Two of these blades make up a rotor that turns clockwise seen from above, at 8,700 rpm in the hover and 13,000 at most, where the pair lifts 1.3 N. Each swings on a screw with a shoulder 3 mm in diameter and 3.45 long under a 4.2 mm head, 5.8 mm from the rotor's axis on the motor's flat top; spin throws it out, and it must fold back by hand and survive strikes by beginners. The aircraft's body leaves 85 mm free round the axis, long flight time matters more than speed, and 240,000 blades are needed a year.

A beginner's blade should bend rather than break, so it is unfilled PA6. This also runs into thin edges when injection moulded. The mould's parting follows the twist.

For low hover power the rotor is large: the blade reaches 58.4 mm from its pivot, which makes 128 mm across. The chord is widest, 14.6 mm seen from above, about 20 mm out. The pitch falls from about 12° there to 7° near the tip, as the speed rises outward. The section is a cambered aerofoil with a round nose, 1.6 mm thick at the root and 0.6 at the tip, with a trailing edge of 0.3 mm.

The eye is 5 mm across and 3.3 high with a 3.2 mm hole, so it keeps 0.15 mm of end play under the screw's head. A blade of 0.74 g with its centre 31 mm from the axis pulls with 43 N at 13,000 rpm. Over the eye's 1.8 x 3.3 mm that is 7 MPa.

The part in CadQuery (millimetres):

```python
"""Blade B. The origin is on its screw's axis, at the motor's flat top; x runs out to the tip."""

import cadquery as cq

BLADE = [(1, 1.9, -1.9, 2.3, 1.5, 1.6), (4.5, 3.3, -3.7, 3.1, 1, 1.5), (9, 5, -6.1, 3.7, 0.8, 1.4), (14, 5.5, -8, 3.9, 0.7, 1.3),
         (20, 5.2, -9.4, 4, 0.8, 1.25), (30, 4.2, -10, 4, 1.2, 1.15), (39, 3.1, -9.4, 3.9, 1.8, 1.05), (47, 2, -8.3, 3.9, 2.4, 0.95),
         (54, 1, -6.6, 3.9, 3, 0.8), (58.4, 0.2, -3.8, 3.9, 3.5, 0.6)]
AEROFOIL, CAMBER, TRAILING_EDGE = [(0.07, 0.75), (0.25, 1), (0.5, 0.95), (0.75, 0.68), (0.93, 0.28), (1, 0)], 0.04, 0.3
EYE_D, EYE_H, SHOULDER_D, END_PLAY = 5, 3.3, 3, 0.15


def evenly(rows, count):
    """Rows at even steps of their first column, on curves that never overshoot the given ones."""
    xs = [r[0] for r in rows]
    rates = [[(v - u) / (b[0] - a[0]) for u, v in zip(a, b)] for a, b in zip(rows, rows[1:])]
    slopes = [rates[0], *([2 * p * q / (p + q) if p * q > 0 else 0 for p, q in zip(a, b)] for a, b in zip(rates, rates[1:])), rates[-1]]
    out = []
    for i in range(count):
        x = xs[0] + i * (xs[-1] - xs[0]) / (count - 1)
        k = max(j for j in range(len(xs) - 1) if xs[j] <= x)
        h = xs[k + 1] - xs[k]
        t = (x - xs[k]) / h
        out.append([(1 + 2 * t) * (1 - t) ** 2 * a + t * (1 - t) ** 2 * h * p + t * t * (3 - 2 * t) * b + t * t * (t - 1) * h * q
                    for a, b, p, q in zip(rows[k], rows[k + 1], slopes[k], slopes[k + 1])])
    return out


def blade_rows():
    return evenly(BLADE, 19)


def camber_line(row):
    """An arc across the blade from leading to trailing edge."""
    x, lead, trail, z_lead, z_trail, _ = row
    return cq.Edge.makeThreePointArc(
        cq.Vector(x, lead, z_lead),
        cq.Vector(x, (lead + trail) / 2, (z_lead + z_trail) / 2 + CAMBER * (lead - trail)),
        cq.Vector(x, trail, z_trail),
    )


def make_blade_ccw():
    def aerofoil(row):
        middle = camber_line(row)
        upper, lower = ([middle.positionAt(t) + cq.Vector(0, 0, s * (share * row[-1] + t * t * TRAILING_EDGE) / 2) for t, share in AEROFOIL]
                        for s in (1, -1))
        points = [*upper[::-1], middle.positionAt(0), *lower]
        return cq.Wire.assembleEdges([
            cq.Edge.makeSpline(points, parameters=list(range(len(points)))),
            cq.Edge.makeLine(lower[-1], upper[-1]),
        ])

    blade = cq.Workplane(obj=cq.Solid.makeLoft([aerofoil(row) for row in blade_rows()]))
    eye = cq.Workplane("XY", origin=(0, 0, END_PLAY / 3)).circle(EYE_D / 2).extrude(EYE_H)
    bore = cq.Workplane("XY").circle((SHOULDER_D + 0.2) / 2).extrude(EYE_H + 1)
    return blade.union(eye).cut(bore)


result = make_blade_ccw().mirror("XZ")
```
